- Two rails on the thin side walls of a transformer case carry the core and coils. This part joins the rails, so that the weight on their shelves does not twist the walls.
- Datum: middle of the case, top of the shelves.
- Shelves: from 200 mm left and right of the middle outwards; flat up to 254.75 mm, where the rail's bend begins. M8 bolts at ±214 mm, 28 mm to the front and rear of the middle.
- Load: in a lift at twice the weight, each rail takes 1,300 N at 41 mm from its wall, or 53 N·m.
- Room: 112 mm front to rear between the core clamps, and 53 mm upwards to an earth link. Both belong to the rubber-mounted core and must not be touched.
- Indoors, in the cooling air.
- 400 a year.

The task is to carry 53 N·m from one rail to the other across the case. A channel with its flanges up does that: S235 sheet, 3 mm thick, laser cut, folded twice and powder coated.

It is 96 mm wide and 28 mm high. At the bolt holes its section modulus is about 1,230 mm³, so the stress is 53,000 / 1,230 = 43 MPa, against a yield of 235 MPa. A flat strip of the same width and thickness has only 114 mm³ there and would reach 465 MPa.

The width leaves 8 mm to each core clamp, and the height leaves 25 mm under the earth link, so hum does not bypass the rubber.

At 508 mm long, it lies flat on both shelves and stops just short of the rails' bends. Each end bears on its shelf 40 mm outside the bolts, and that lever passes the moment on. The 10 mm holes take up the error of several bends.

CAD program (build123d, mm):

```python
"""Cross channel."""

import math
from functools import cache
from build123d import *

CORNER_R = 3
CROSS_L, CROSS_W, CROSS_H, CROSS_T = 508, 96, 28, 3
CROSS_BOLT_X, CROSS_BOLT_Y = 214, 28
COARSE = {8: 10}  # hole for an M8 bolt across several bends


def strip(plane, points, t, radius=None):
    """Section of a bent sheet: one face follows the points, and the metal lies to their left."""
    radius = radius or t
    near = [Vector(p) for p in points]
    ways = [(b - a).normalized() for a, b in zip(near, near[1:])]
    lefts = [Vector(-w.Y, w.X) for w in ways]
    far = [p + (m + n) * (t / (1 + m.dot(n))) for p, m, n in zip(near, lefts[:1] + lefts, lefts + lefts[-1:])]
    with BuildSketch(plane) as section:
        Polygon(*near, *far[::-1], align=None)
        for k in range(1, len(near) - 1):
            inside, outside = (far[k], near[k]) if ways[k - 1].cross(ways[k]).Z > 0 else (near[k], far[k])
            fillet(section.vertices().sort_by_distance(inside)[0], radius)
            fillet(section.vertices().sort_by_distance(outside)[0], radius + t)
    return section.sketch


def free_corners(plate, t):
    """The four corner edges of a folded plate that has no holes yet."""
    return plate.edges().filter_by(GeomType.LINE).filter_by(lambda edge: math.isclose(edge.length, t))


@cache
def make_cross_channel():
    """Bolted onto both rails, it keeps the weight on their shelves from twisting the sides. Origin in the middle of its back."""
    y = CROSS_W / 2
    with BuildPart() as channel:
        extrude(strip(Plane.YZ, [(-y, CROSS_H), (-y, 0), (y, 0), (y, CROSS_H)], CROSS_T), CROSS_L / 2, both=True)
        fillet(free_corners(channel, CROSS_T), CORNER_R)
        with GridLocations(2 * CROSS_BOLT_X, 2 * CROSS_BOLT_Y, 2, 2):
            Hole(COARSE[8] / 2)
    return channel.part


result = make_cross_channel()
```
